- Joins two bars of the plastic frame round a freezer's door opening, and carries the gasket's seat round the bend.
- 12,000 a year: four in a product, at little tooling cost.
- Datum: the frame's outer corner and its rear plane. The frame is 64 mm wide and 20 mm deep.
- The PVC bars start 90 mm from the outer corner. Behind their 3 mm front wall they have cavities from 3 to 15 mm and from 28 to 50 mm, measured from the outer edge.
- In the cold a bar shrinks by about 5 mm. The seat must stay closed.
- A 6 mm heating cable runs right behind the front wall, 21.5 mm from the outer edge, and turns the corner with a 25 mm radius, or ends there. It is laid in from behind.
- Behind the frame, steel flanges cover its outer 20 mm and inner 15 mm; it is bedded on them in sealant.
- The gasket presses with about 0.16 N/mm.
- Cold inside, up to 32 °C outside.

The bars move and the corner doesn't, so the joint has to slide.

- **Tongues:** two at each end, 2 mm thick and 25 mm long, cross a 10 mm joint and reach 15 mm into the bars' cavities. If all 5 mm of shrinkage shows at one end, 10 mm still overlap and back the joint, except at the cable and at the frame's outer and inner sides. They are 11.6 and 21.6 mm wide, with 0.2 mm of play at each side and 0.1 mm under the bar's front wall, so they slide if they go in dry; cured sealant 0.1 mm thick can't follow 5 mm.
- **Seat:** if the shell reached the bars, a shrunk bar would leave a groove across the seat, up to 5 mm wide and 3.1 mm deep, and open behind for 13.4 mm at the cable. The gasket would bridge it, so air would leak through. The gap would also open the frame's outer and inner sides, so air could pass behind the tongues as well. So the shell ends 80 mm from the outer corner, 10 mm short of the bars. Soft foam, pressed in from behind round the cable, fills this joint behind the tongues, and silicone on backing tape closes it flush across the front and down both sides to the steel flanges; 5 mm stretch it by 50%, so it must be a grade rated for that, which also stays soft in the chamber's cold at the inner side. Stretched from 10 to 15 mm, its 3.1 mm thin to 2.1 mm on average, so the seat dips by up to 1.5 mm in the middle of the joint; the gasket's lips are squeezed by 3 mm and follow.
- **Cable:** the tongues leave 3.7 mm free on both sides of it.
- **Shell:** L-shaped, with 3 mm walls like the bars, open behind and at both ends. The cable can be laid in from behind, and only the thin front wall joins the warm side to the cold one.
- **Material and process:** injection-moulded ABS. The even walls cool evenly, and 0.5° of draft frees the part from the tool. Inside the shell, the outer tongue's root runs on into the outer wall: if it kept the tongue's 0.2 mm of play, a slit of 0.05 to 0.07 mm would part the two, too thin for the tool's steel.
- **One part for four corners:** it is symmetrical about its diagonal, so it only has to be turned.

The part in FreeCAD (millimetres):

```python
"""Breaker corner. Its tongues slide dry under the bars' faces when the bars shrink; silicone in the joint between shell and bar keeps the seat closed."""

import math

import FreeCAD as App
import Part
from FreeCAD import Vector

BREAKER_W, BREAKER_D, BREAKER_WALL, CORNER = 64, 20, 3, 90
JOINT = 10  # from shell to bar; the silicone in it stretches by 5
SHELL = CORNER - JOINT
CAVITIES, TONGUE_L, TONGUE_T = [(3, 15), (28, 50), (58, 61)], 15, 2  # across the breaker from its outer edge
TAPER = 0.5


def block(x0, x1, y0, y1, z0, z1):
    return Part.makeBox(x1 - x0, y1 - y0, z1 - z0, Vector(x0, y0, z0))


def corner_body(inset=0):
    """Or its hollow, which runs out at both ends."""
    a, b, c = inset, BREAKER_W - inset, SHELL + inset
    h = BREAKER_D - inset
    r = h * math.tan(math.radians(TAPER))

    # The inner corner is a point at the foot and an arc at the top, with a cone between them
    foot = [Vector(x, y, 0) for x, y in [(a, a), (c, a), (c, b), (b, b), (b, b), (b, c), (a, c)]]
    top = [Vector(x, y, h) for x, y in [
        (a + r, a + r), (c - r, a + r), (c - r, b - r), (b, b - r),
        (b - r, b), (b - r, c - r), (a + r, c - r)]]
    inner = 3

    faces = [Part.Face(Part.makePolygon(foot[:4] + foot[5:] + foot[:1]))]
    top_edges = []
    for i in range(len(foot)):
        j = (i + 1) % len(foot)
        if i == inner:
            middle = Vector(b - r * math.sqrt(0.5), b - r * math.sqrt(0.5), h)
            top_edges.append(Part.Arc(top[i], middle, top[j]).toShape())
            cone = Part.makeCone(0, r, h, foot[i], Vector(0, 0, 1), 90)
            cone = cone.rotated(foot[i], Vector(0, 0, 1), 180)
            faces += [f for f in cone.Faces if isinstance(f.Surface, Part.Cone)]
        else:
            top_edges.append(Part.makeLine(top[i], top[j]))
            faces.append(Part.Face(Part.makePolygon([foot[i], foot[j], top[j], top[i], foot[i]])))
    faces.append(Part.Face(Part.Wire(top_edges)))
    return Part.makeSolid(Part.Shell(faces))


TONGUE_Z = BREAKER_D - BREAKER_WALL - TONGUE_T - 0.1
TONGUES = [plan for u0, u1 in CAVITIES[:2] for along, across in [((SHELL - 2, CORNER + TONGUE_L), (u0 + 0.2, u1 - 0.2))] for plan in (along + across, across + along)]

corner = corner_body().cut(corner_body(BREAKER_WALL))
for plan in TONGUES:
    corner = corner.fuse(block(*plan, TONGUE_Z, TONGUE_Z + TONGUE_T))
    root = [BREAKER_WALL if v < BREAKER_WALL + 1 else min(v, SHELL) for v in plan]  # the outer one runs on into the wall
    corner = corner.fuse(block(*root, TONGUE_Z, BREAKER_D - BREAKER_WALL))

result = corner.removeSplitter()
Part.show(result)
```
